We need the palm of a robot hand. Datum: the centre of the wrist plate's top face, on which it stands; x across, y back, z up.

Four finger drives, 20.6 mm wide, stand at x = −33, −11, 11, 33 on seats at z = 73.5, 83.5, 73.5, 64. Below each hangs a motor, 12 mm across and 31 mm long, on an axis at y = 3.5; its 5 mm pilot must line up with a 7 mm bush that projects 0.9 mm from the drive.

From below, the wrist plate sends M2.5 screws 3.7 mm in at x = ±20.5, y = 1, and 2 mm dowels at (−13, 8) and (13, −7). The thumb's mount stands on the floor; the thumb swings out at −x, up to z = 27. An M2 screw holds a clip for the wires on the back at x = −29, z = 2; two more enter the side at x = 45, y = −0.7 and 6.7, z = 62.

Each finger loads its seat with 2.4 N·m gripping, or one with 6.2 N·m holding. Width limit 105 mm. 40 a year.

The motors are fitted and wired from the back, so the palm is an open frame cut through a 24 mm thick block of 6061. At 40 a year milling needs no die. But no cutter leaves the window's five upper corners sharp, and the middle and ring motors stand only 1.3 mm from the walls there. So these corners have a radius of 1 mm, which clears the motors by 0.3 mm and is milled with a 2 mm cutter 12 mm deep from each face.

It is 90 mm wide and 83.5 mm high, with 4 mm side walls and floor. The top is stepped to the four seats. Each step is 5 mm thick: enough for M2 threads 3.5 mm deep that hold the drive from above, and for the counterbored motor screws. A stepped bore, 7 mm over 5 mm, takes bush and pilot and so lines up drive and motor.

The steps have no slots, because they carry the grip. With all four fingers at 2.4 N·m I estimate 210 MPa against a yield of 240 MPa; this needs a test.

On the thumb's side, wall and floor are cut away up to z = 28. The floor has countersunk holes for the thumb's mount.

CAD program (CadQuery, mm):

```python
"""Palm frame. The origin is on the wrist's yaw axis, 11.5 mm below the brief's datum: z here is the brief's z plus 11.5."""

import math
import cadquery as cq

SMALL_MODULE, SMALL_TEETH, SMALL_WORM_D, SMALL_BUSH_D = 0.5, 24, 6, 7
SMALL_CD = (SMALL_MODULE * SMALL_TEETH + SMALL_WORM_D) / 2
PLATE_Z = (5, 11.5)
PLATE_SCREWS, PLATE_DOWELS = ((-20.5, 1), (20.5, 1)), ((-13, 8), (13, -7))
PALM_HALF, PALM_FRONT, PALM_BACK, PALM_WALL, STEP_WALL, MOUNT_T = 45, -11.5, 12.5, 4, 3, 5
PALM_BOTTOM = PLATE_Z[1]
PALM_FLOOR = PALM_BOTTOM + PALM_WALL
HEEL_X, HEEL_Z = 23, 49.5                        # centre of the elliptic corner
FLOOR_END, THUMB_GAP_Z = -37, 39.5
WINDOW_R = 1                                     # the window's upper corners, for a 2 mm cutter; the motors leave room for 1.3
FINGER_PITCH, STEP_Z, STEP_HALF = 22, (85, 95, 85, 75.5), 10.3
FINGER_X = [(k - 1.5) * FINGER_PITCH for k in range(4)]
KNUCKLE_Y, SIDE_SCREW_Y = -5.5, (-0.7, 6.7)
CLIP_X = -29
DRIVE_SCREW_X = 5.6
EAR_SCREW_X = 8.4
EAR_SCREW_Y = (9.4, 15.2)
KNUCKLE_DOWEL_Y = -4.2
MOTOR_PCD = 9.5
MOTOR_PILOT_D = 5
PIN_D = 2
STAY_X = 9
BRACKET_SCREW_X = (-16.5, -3)
BRACKET_SCREW_Y = (-7.5, 4.5)
THREAD_PITCH = {1.6: 0.35, 2: 0.4, 2.5: 0.45, 3: 0.5, 4: 0.7, 5: 0.8, 8: 1}   # M8 has its fine thread here
CLEAR = {1.6: 1.8, 2: 2.2, 2.5: 2.7, 3: 3.4, 4: 4.5, 6: 6.6}
CAP_HEAD = {1.6: (3, 1.5), 2: (3.8, 1.5), 2.5: (4.5, 2), 3: (5.5, 2.5), 4: (7, 3), 6: (10, 5)}   # ISO 4762: head, key
SUNK_HEAD = 2.24                                 # ISO 10642: head over thread
SIDES = (1, -1)


def pilot_depth(d, depth):
    return depth + 1.5 * THREAD_PITCH[d] + 0.1


def tap_holes(body, points, d, depth):
    """Blind threaded holes, each with its pilot hole."""
    return (
        body.pushPoints(points).hole(d, depth)
        .pushPoints(points).hole(d - THREAD_PITCH[d], pilot_depth(d, depth))
    )


BUSH_RECESS, MOTOR_CBORE = 2.3, 2.8
EAR_SCREW_AT, KNUCKLE_DOWEL_AT = [(s * EAR_SCREW_X, y) for y in EAR_SCREW_Y for s in SIDES], [(s * DRIVE_SCREW_X, KNUCKLE_DOWEL_Y) for s in SIDES]
MOTOR_SCREW_AT = [(s * MOTOR_PCD / 2, SMALL_CD) for s in SIDES]
MOTOR_Y = KNUCKLE_Y + SMALL_CD
SIDE_SCREW_AT = [(y, STEP_Z[3] - 2) for y in SIDE_SCREW_Y]
CLIP_SCREW_AT = (PALM_BOTTOM + PALM_WALL / 2, CLIP_X)
FLOOR_SCREW_AT = [*[(x, y) for x in BRACKET_SCREW_X for y in BRACKET_SCREW_Y], (STAY_X, MOTOR_Y)]


def mount_bores(body, x, y, z):
    """Holes in a wall that carries a drive on top and its motor below. The worm's lower bush and the motor's pilot sit in one stepped bore; a finger's dowels only clock its drive."""
    body = (
        body.copyWorkplane(cq.Workplane("XY", origin=(x, y, z)))
        .pushPoints([(0, SMALL_CD)])
        .cboreHole(MOTOR_PILOT_D, SMALL_BUSH_D, BUSH_RECESS, MOUNT_T)
        .pushPoints(MOTOR_SCREW_AT)
        .cboreHole(CLEAR[1.6], CAP_HEAD[1.6][0] + 0.3, MOTOR_CBORE, MOUNT_T)
        .pushPoints(KNUCKLE_DOWEL_AT)
        .cskHole(PIN_D + 0.1, PIN_D + 0.5, 90, MOUNT_T + 0.1)   # some run out in the window's corner radius
    )
    return tap_holes(body, EAR_SCREW_AT, 2, 3.5)


def palm_wall(side, top):
    """Outside or inside of the frame, less by these walls."""
    risers = [FINGER_X[1] - STEP_HALF, FINGER_X[1] + STEP_HALF, FINGER_X[2] + STEP_HALF]
    if side:
        risers = [risers[0] + STEP_WALL, risers[1] - STEP_WALL, risers[2] - STEP_WALL]
    xs = [side - PALM_HALF, *risers, PALM_HALF - side]
    steps = [(x, z - top) for k, z in enumerate(STEP_Z) for x in xs[k:k + 2]]
    wall = (
        cq.Workplane("XZ", origin=(0, PALM_BACK, 0))
        .moveTo(xs[0], PALM_BOTTOM + side)
        .lineTo(HEEL_X, PALM_BOTTOM + side)
        .ellipseArc(PALM_HALF - HEEL_X - side, HEEL_Z - PALM_BOTTOM - side, 270, 360)
        .polyline(steps[::-1], includeCurrent=True)
        .close()
        .extrude(PALM_BACK - PALM_FRONT)
    )
    if side:   # the cutter's radius in the window's five upper corners
        corners = [steps[k] for k in (0, 2, 3, 5, 7)]
        wall = (
            wall.edges("|Y")
            .filter(lambda e: any(math.dist((e.Center().x, e.Center().z), c) < 0.01 for c in corners))
            .fillet(WINDOW_R)
        )
    return wall


# opening for the thumb
thumb_gap = (
    cq.Workplane("XZ")
    .polyline([(-PALM_HALF, THUMB_GAP_Z + 1), (-PALM_HALF + PALM_WALL, THUMB_GAP_Z), (FLOOR_END, THUMB_GAP_Z), (FLOOR_END, PALM_FLOOR - 1), (FLOOR_END + 4, PALM_BOTTOM), (-PALM_HALF, PALM_BOTTOM)])
    .close()
    .extrude(PALM_BACK, both=True)
)

frame = palm_wall(0, 0).cut(palm_wall(PALM_WALL, MOUNT_T)).cut(thumb_gap)

for x, z in zip(FINGER_X, STEP_Z):
    frame = mount_bores(frame, x, KNUCKLE_Y, z)

frame = tap_holes(frame.copyWorkplane(cq.Workplane("YZ", origin=(PALM_HALF, 0, 0))), SIDE_SCREW_AT, 2, 4.3)
frame = tap_holes(frame.copyWorkplane(cq.Workplane("ZX", origin=(0, PALM_BACK, 0))), [CLIP_SCREW_AT], 2, 4)

# holes in the floor, from below; this plane's coordinates are (y, x)
frame = (
    frame.copyWorkplane(cq.Workplane("YX", origin=(0, 0, PALM_BOTTOM)))
    .pushPoints([(y, x) for x, y in PLATE_SCREWS])
    .hole(2.5, PALM_WALL)
    .pushPoints([(y, x) for x, y in PLATE_DOWELS])
    .hole(PIN_D + 0.03, PALM_WALL)
    .pushPoints([(y, x) for x, y in FLOOR_SCREW_AT])
    .cskHole(CLEAR[2], SUNK_HEAD * 2 + 0.1, 90, PALM_WALL)
)

result = frame
```
